A small robot kit travels in this open-topped box, 200 of which are needed a year; it holds a robot 181 x 158 mm and 89 mm high, standing on its wheels, with a 25 x 150 x 80 mm charger and tool bundle beside it. A separate lid, 210 x 200 mm with 20 mm corner radii, rests on the rim and lifts straight off; its underside has a locating rebate 4 mm deep, whose wall is set in 2.1 mm from the lid's edge all round. People carry the closed box level in two hands by its 200 mm wide ends, 1.5 kg in all, and one hand may briefly catch the whole load with a jerk of 30 N; it is used indoors, and must stay within 330 mm long and 115 mm high to the rim.

The contents set the inside at 200 x 190 mm, which leaves 32 mm beside the robot. The rim is 109 mm up, 15 mm above the robot's top.

At 200 a year I print it upright in PLA, with 5 mm walls and floor. A tongue 2.4 mm thick and 4 mm high stands on the rim and enters the lid's rebate with 0.5 mm of play all round.

Each end has a loop handle reaching out 42 mm, 294 mm overall, with a 22 x 80 mm opening for the fingers. Its bars are 10 mm wide and 19.5 mm deep. A sloping gusset below spreads the load over 40 mm of wall height. The wall is the weak place, because it bends across the layers: 30 N x 37 mm over a 100 mm width of 5 mm wall is 2.7 MPa, which bonded PLA layers hold easily. The handles and the rounded foot need supports from the bed.

The model, in CadQuery:

```python
"""Case."""

import cadquery as cq

CASE_L, CASE_W, CASE_H, CASE_R, CASE_WALL, CASE_FOOT_R = 210, 200, 109, 20, 5, 10
TONGUE_T = 2.4
TONGUE_H = 4
HANDLE_REACH, HANDLE_W, HANDLE_TOP, HANDLE_T, HANDLE_BAR, HANDLE_R = 42, 100, 101, 19.5, 10, 8
GUSSET_REACH, GUSSET_DROP, HANDLE_EDGE_R = 15, 21, 2


def case_outline(inset=0):
    return cq.Sketch().rect(CASE_L - 2 * inset, CASE_W - 2 * inset).vertices().fillet(CASE_R - inset)


wall, tip, under = CASE_L / 2, CASE_L / 2 + HANDLE_REACH, HANDLE_TOP - HANDLE_T
opening = (
    cq.Workplane("XY", origin=(wall + HANDLE_BAR, 0, under - GUSSET_DROP))
    .box(
        HANDLE_REACH - 2 * HANDLE_BAR,
        HANDLE_W - 2 * HANDLE_BAR,
        HANDLE_T + GUSSET_DROP,
        centered=(False, True, False),
    )
    .edges("|Z and >X")
    .fillet(6)
    .edges("|Z and <X")
    .fillet(3)
)
gusset = (
    cq.Workplane("XZ")
    .polyline(
        [
            (wall, under - GUSSET_DROP),
            (tip + 1, under - GUSSET_DROP),
            (tip + 1, under),
            (wall + GUSSET_REACH * 0.7, under),
        ]
    )
    .close()
    .extrude(HANDLE_W, both=True)
    .edges(cq.selectors.NearestToPointSelector((wall + GUSSET_REACH * 0.7, 0, under)))
    .fillet(12)
)
handle = (
    cq.Workplane("XY", origin=(wall - CASE_WALL, 0, under - GUSSET_DROP))
    .box(HANDLE_REACH + CASE_WALL, HANDLE_W, HANDLE_T + GUSSET_DROP, centered=(False, True, False))
    .edges("|Z and >X")
    .fillet(HANDLE_R)
    .cut(opening)
    .faces(">Z")
    .edges("not <X")
    .fillet(HANDLE_EDGE_R)
    .cut(gusset)
    .edges(cq.selectors.NearestToPointSelector((tip, 0, under)))
    .fillet(HANDLE_EDGE_R)
)

tongue = (
    cq.Workplane("XY", origin=(0, 0, CASE_H))
    .placeSketch(case_outline(CASE_WALL - TONGUE_T))
    .extrude(TONGUE_H)
    .faces(">Z")
    .edges()
    .chamfer(0.8)
)
cavity = (
    cq.Workplane("XY", origin=(0, 0, CASE_WALL))
    .placeSketch(case_outline(CASE_WALL))
    .extrude(CASE_H)
    .faces("<Z")
    .edges()
    .fillet(CASE_FOOT_R - CASE_WALL)
)
case = (
    cq.Workplane("XY")
    .placeSketch(case_outline())
    .extrude(CASE_H)
    .faces("<Z")
    .edges()
    .fillet(CASE_FOOT_R)
    .faces(">Z")
    .edges()
    .chamfer(0.4)
    .union(tongue)
    .union(handle)
    .union(handle.rotate((0, 0, 0), (0, 0, 1), 180))
    .cut(cavity)
)

result = case
```
